When a small quadcopter of 182 g noses into the ground at 1.5 m/s, this piece should cushion the frame. It is also a landing foot.

Datum: ground under the aircraft's centre; nose to -y; mm.
- It fits on the nose of a plate 2.5 thick whose underside is 2.2 above ground. The plate's half outline runs (4.3, -51), (7.6, -48.4), (14.1, -48.4), (14.1, -45.9). Behind that, struts spread to both sides.
- Two screw heads, 3.8 across and 1.3 high, sit under the plate at (±12.3, -42.3). They must not touch the ground.
- A swaying lens filter reaches forward to y = -47.1 near the middle, 5.6 above ground. Tilted up by 3°, it reaches y = -48 at 6.6.
- Owners replace it themselves. Outdoors, 0 to 40 °C; 2,000 a year.

A piece that cushions, grips and is pulled off by hand wants to be soft and tough, so it is TPU. At 2,000 a year it is moulded. A slide forms the plate's slot, which is open to the rear.

The slot is 2.4 mm high for the 2.5 mm plate, so it pinches. Behind the nose it also opens sideways, to let the struts out. The sole is 2.2 mm thick and keeps the screw heads 0.9 mm off the ground. Two 3.6 mm holes in it squeeze over the 3.8 mm heads, which peg the bumper in place without fasteners of its own.

In front there is 1.6 mm of material ahead of the plate. The upper lip, also 1.6 mm thick, stops at y = -48.1 in the middle, 1 mm ahead of the level filter and about 0.4 mm clear as it tilts. How much of a bump it absorbs is to be tested.

The part in build123d (millimetres):

```python
"""Nose bumper. Is pushed over the nose. The heads of the front standoff screws bear on the plate, and peg its sole."""

from build123d import *

HEAD_D = 3.8
SOLE = 2.2
BOTTOM_T = 2.5
DECK = SOLE + BOTTOM_T
STANDOFF_X, STANDOFF_FRONT, STANDOFF_REAR = 12.3, -42.3, 42.8
STANDOFFS = [(side * STANDOFF_X, y) for y in (STANDOFF_FRONT, STANDOFF_REAR) for side in (1, -1)]
NOSE = [(4.3, -51, 1.5), (7.6, -48.4, 2), (14.1, -48.4, 1.3), (14.1, -45.9, 1.3)]
SQUEEZE = 0.1  # of the TPU pieces on what they grip, a side
BUMPER = [(5.1, -52.6, 1.5), (8.3, -49.8, 2), (13.8, -49.8, 2.5), (15.6, -47.7, 2), (15.6, -39.4, 2)]
BUMPER_H, BUMPER_SIDE_END = 6.2, -46.2
BUMPER_LIP = [(5, -48.1), (9, -47), (16, -47)]  # the rear edge of its top
UP = (Align.CENTER, Align.CENTER, Align.MIN)


def profile(corners, plane=Plane.XY):
    """A face through corners (x, y) or (x, y, radius)."""
    with BuildSketch() as sketch:
        with BuildLine():
            FilletPolyline([c[:2] for c in corners], radius=[c[2] if len(c) > 2 else 0 for c in corners], close=True)
        make_face()
    face = sketch.face()
    return plane * (face if face.normal_at().Z > 0 else -face)


def both_sides(half):
    return half + [(-x, *rest) for x, *rest in reversed(half) if x]


def nose_slot():
    """The bumper's room for the plate, open to the rear and, behind the nose, to the sides."""
    side = NOSE[3][0]
    return profile(both_sides(NOSE[:3] + [(side, BUMPER_SIDE_END), (2 * side, BUMPER_SIDE_END), (2 * side, 0)]), Plane.XY.offset(SOLE))


with BuildPart() as bumper:
    extrude(profile(both_sides(BUMPER)), BUMPER_H)
    chamfer(bumper.edges().group_by(Axis.Z)[0] + bumper.edges().group_by(Axis.Z)[-1], 0.3)
    extrude(nose_slot(), BOTTOM_T - SQUEEZE, mode=Mode.SUBTRACT)
    extrude(profile(both_sides(BUMPER_LIP + [(BUMPER_LIP[-1][0], 0)]), Plane.XY.offset(DECK - SQUEEZE)), BUMPER_H, mode=Mode.SUBTRACT)
    with Locations(*STANDOFFS[:2]):
        Cylinder(HEAD_D / 2 - SQUEEZE, SOLE, align=UP, mode=Mode.SUBTRACT)

result = bumper.part
```
